This panel closes the front of a mobile robot's base, 40 a year. Datum: robot's middle and floor, x to its right, y forward, z up, mm. The outer face lies at y = 426.
- Castor wheels swing out to y = 408 round x = ±203, up to z = 125.
- A scanner begins at x = −186 and a corner bumper at x = 211.
- Scanner beams sweep at z = 200; a 3 mm light band lies on the panel's top edge.
- Four snap-in sensors, 16 diameter with 19 mm flanges, at x = ±115 and ±141, z = 170, grip a 2.5 mm wall.
- Two charging contacts with 12 mm stems pass at x = 0, z = 112 and 162. Their block is held by 3.5 mm screws at x = −25, same heights.
- Two 40 mm wide steel brackets are bonded behind, at x = ±52.
- The frame's plate ends at y = 396.
- Feet and trolleys knock against it.

The castors decide the outline. A band from z = 154 to 186 passes over them, and between them an apron, 188 mm wide, reaches down to z = 74 behind the charging contacts. The band ends at x = −183 and 210, clear of scanner and bumper, and its top leaves 14 mm under the beams for the light band.

At 40 a year, a shell formed from 4 mm ABS sheet suits: the tool is simple, and ABS takes knocks and bonds well. Forming asks for 3° of draft on the 26 mm deep rim, a 6 mm radius round the face and large radii where apron meets band. The rim ends at y = 400, 4 mm ahead of the plate.

Formed walls vary, but the sensors clip behind a fixed thickness. Each therefore sits in a 20 mm spot face that leaves 2.5 mm. The contact stems get 12.5 mm holes, and the screws 4 mm.

The model, in CadQuery:

```python
"""Front skirt. Here x runs to the robot's left, y up from the floor, and z forward from the outer face."""

from math import acos, radians, sin, tan
import cadquery as cq

Z = cq.Vector(0, 0, 1)
SKIN = 3
DRAFT = 3
SKIRT_DEPTH = 26
SKIRT_LOW, ARCH_Z, SKIRT_TOP = 74, 154, 186
END_SKIRT = (183, 210, 94)
SONAR_X, SONAR_Z, SONAR_D = (-141, -115, 115, 141), (ARCH_Z + SKIRT_TOP) / 2, 16
SONAR_SEAT, SONAR_WALL = 20, 2.5  # a spot face leaves this wall, measured from the tool's side
CHARGE_Z, CHARGE_BOSS, CHARGE_SCREW_X = (112, 162), 12, -25


def direction(start, end):
    return cq.Vector(end[0] - start[0], end[1] - start[1], 0).normalized()


def rounded_corner(before, corner, after):
    """The start, middle and end of a round corner."""
    b, r = cq.Vector(corner[0], corner[1], 0), corner[2]
    u, v = direction(corner, before), direction(corner, after)
    half = acos(u.dot(v)) / 2
    return [b + u * (r / tan(half)), b + (u + v).normalized() * (r / sin(half) - r), b + v * (r / tan(half))]


def with_neighbours(corners):
    return list(zip(corners[-1:] + corners[:-1], corners, corners[1:] + corners[:1]))


def outline(corners, z):
    """A wire at a height, through rounded corners (x, y, radius)."""
    turns = [rounded_corner(*three) for three in with_neighbours(corners)]
    start, middle, end = turns[0]
    path = cq.Workplane("XY", origin=(0, 0, z)).moveTo(start.x, start.y).threePointArc(middle, end)
    for start, middle, end in turns[1:]:
        path = path.lineTo(start.x, start.y).threePointArc(middle, end)
    return path.close().val()


def mitre(before, corner, after):
    """How a corner moves when both its edges move 1 to their left, and whether it turns left (1) or right (-1)."""
    u, v = direction(before, corner), direction(corner, after)
    return Z.cross(u + v) * (1 / (1 + u.dot(v))), 1 if u.cross(v).z > 0 else -1


def inset(corners, by):
    """The corners of a counterclockwise outline that lies so much further in."""
    moved = []
    for a, b, c in with_neighbours(corners):
        way, turn = mitre(a, b, c)
        moved.append((b[0] + way.x * by, b[1] + way.y * by, b[2] - by * turn))
    return moved


def skirt_body(left, right, apron, wall=0):
    """A skirt lying face up, its face at z = 0: a band over the castors and an apron between them."""
    corners = [(-left, SKIRT_TOP, 9), (-left, ARCH_Z, 9), (-apron - 16, ARCH_Z, 55), (-apron, SKIRT_LOW, 12),
               (apron, SKIRT_LOW, 12), (apron + 16, ARCH_Z, 55), (right, ARCH_Z, 9), (right, SKIRT_TOP, 9)]
    lean = (SKIRT_DEPTH - wall) * tan(radians(DRAFT))
    body = cq.Solid.makeLoft(
        [outline(inset(corners, wall), -SKIRT_DEPTH), outline(inset(corners, wall + lean), -wall)], True
    )
    return cq.Workplane(obj=body).faces(">Z").edges().fillet(6 - wall)


END_FORM = (END_SKIRT[1], END_SKIRT[0], END_SKIRT[2])
SONAR_POINTS = [(x, SONAR_Z) for x in SONAR_X]


def skirt(form):
    return skirt_body(*form).cut(skirt_body(*form, SKIN))


piece = cq.Workplane("XY").add(skirt(END_FORM).val())
piece = piece.pushPoints(SONAR_POINTS).cboreHole(SONAR_D, SONAR_SEAT, SKIN - SONAR_WALL, 2 * SKIN)
piece = piece.pushPoints([(0, z) for z in CHARGE_Z]).hole(CHARGE_BOSS + 0.5, 2 * SKIN)
piece = piece.pushPoints([(-CHARGE_SCREW_X, z) for z in CHARGE_Z]).hole(4, 2 * SKIN)

result = piece
```
